When a generator set's cooling circuit is filled, coolant should run from the bottom of the top tank straight to the pump's inlet. Please design the rigid part of this line.

Coordinates are in mm from the base's tail end (x), the shaft line (y) and the base's underside (z). The pump's spigot points up and ends at x = 3,468, z = 690. The tank's spigot points toward the engine and ends at x = 4,035, z = 2,010. Both are 25 outside and lie at y = -580. At each end a hose of 25 bore, 180 long, makes the joint and covers 35 of the spigot. The hoses must flex, because the engine rocks and the tank does not. A ring of 1.6 wire, a part of its own, is welded round the pipe 7 from each end; the hose's clip sits behind it, so that the hose cannot slip off.

In between stand the fan guard, from x = 3,543 and up to z = 1,820, and a cooler from x = 3,815, up to z = 1,980. A fork on the guard, 25.4 wide, steadies the line at z = 1,322. The tank's cap opens at 0.7 bar. Sixty sets a year.

Both spigots lie in one plane, and their axes cross at a right angle, higher than the guard. So one bend is enough: up from the pump in front of the fan guard, then level over the cooler to the tank.

I use S235 tube of 25 x 2 mm, bent once and painted. The diameter suits both hoses and slides into the guard's fork. Pressure hardly matters: 0.7 bar from the cap and 0.13 from 1.3 m of coolant put less than 1 N/mm² into the wall.

The upright leg starts at z = 800 and the level one ends at x = 3,925. Each end then stands 110 mm from its spigot, and the hose covers 35 mm of both. That free length takes up the engine's rocking.

The bend's radius is 75 mm, three times the diameter. The level leg passes 17 mm above the cooler. The pipe weighs about 1.9 kg, which the hoses carry while the fork steadies it.

CAD program (OpenSCAD, mm):

```openscad
// Fill pipe. The origin is the middle of its lower end, which stands at x = 3,468, y = -580, z = 800 in the brief's coordinates.

$fn = 192;

FILL_D = 25;
FILL_X = 3468;
FILL_Z = 2010;
FILL_END_X = 3925;
FILL_FOOT = 800;
FILL_WALL = 2;
FILL_BEND = 75;

rise = FILL_Z - FILL_FOOT;
reach = FILL_END_X - FILL_X;
eps = 0.01;

// A round bar up from the origin, through the bend and out along +x; each end runs on by extra.
module route(d, bend, extra = 0) {
    translate([0, 0, -extra])
        cylinder(d = d, h = rise - bend + extra + eps);

    translate([bend, 0, rise - bend])
        rotate([90, 0, 0])
            rotate([0, 0, 90])
                rotate_extrude(angle = 90)
                    translate([bend, 0])
                        circle(d = d);

    translate([bend - eps, 0, rise])
        rotate([0, 90, 0])
            cylinder(d = d, h = reach - bend + extra + eps);
}

module pipe(d, bend, bore) {
    difference() {
        route(d, bend);
        route(bore, bend, extra = 1);
    }
}

pipe(FILL_D, FILL_BEND, FILL_D - 2 * FILL_WALL);
```
